The slewing head of a glass lifter is locked by a 25 mm plunger, which drops through a fixed plate into a turning index plate. The gap between the plates leaves the plunger unsupported; this piece must guide it there.

- Fixed plate: 19.05 mm thick, above.
- Index plate: its top face is 11.06 mm below the fixed plate's underside. It turns, so keep at least 1 mm clear.
- Load: 38 kN sideways on the plunger, at the index plate, when a slewed pane is tilted down.
- A cross plate stands 28 mm from the plunger's axis.
- The plunger must slide freely by hand, in dust and rain.
- One per machine, 200 machines a year.

Across an open gap of 11 mm the plunger would bend with 450 MPa; held close to the index plate, it bends with 220. The pad is therefore 9.53 mm thick, which leaves 1.5 mm to the turning plate.

It is a plain ring of S355. The outside is 46 mm, which keeps 5 mm to the cross plate for the weld, and 10.5 mm of wall round the hole. The plunger reaches 14.5 mm into the index plate, so the load acts 8.8 mm below the pad and tips the plunger in its guide. Pad and fixed plate together guide it over 28.6 mm, and the load acts 23.1 mm from the middle of that length. The pad's lower edge therefore sees 38,000 / (25 x 28.6) x (1 + 6 x 23.1 / 28.6) = 310 MPa, within the steel's yield of 355.

Laser cutting suits so simple a shape, but not a sliding fit. The 25 mm hole is therefore reamed after welding, in one pass with the fixed plate's, so that no step between them can catch the plunger.

The part in OpenSCAD (millimetres):

```openscad
// Lock pad. Guides the plunger down to the index plate, so that it bends less.

$fn = 96;

T10 = 9.53;
SLEW_LOCK_D = 25;

linear_extrude(T10)
    difference() {
        circle(d = 46);
        circle(d = SLEW_LOCK_D);
    }
```
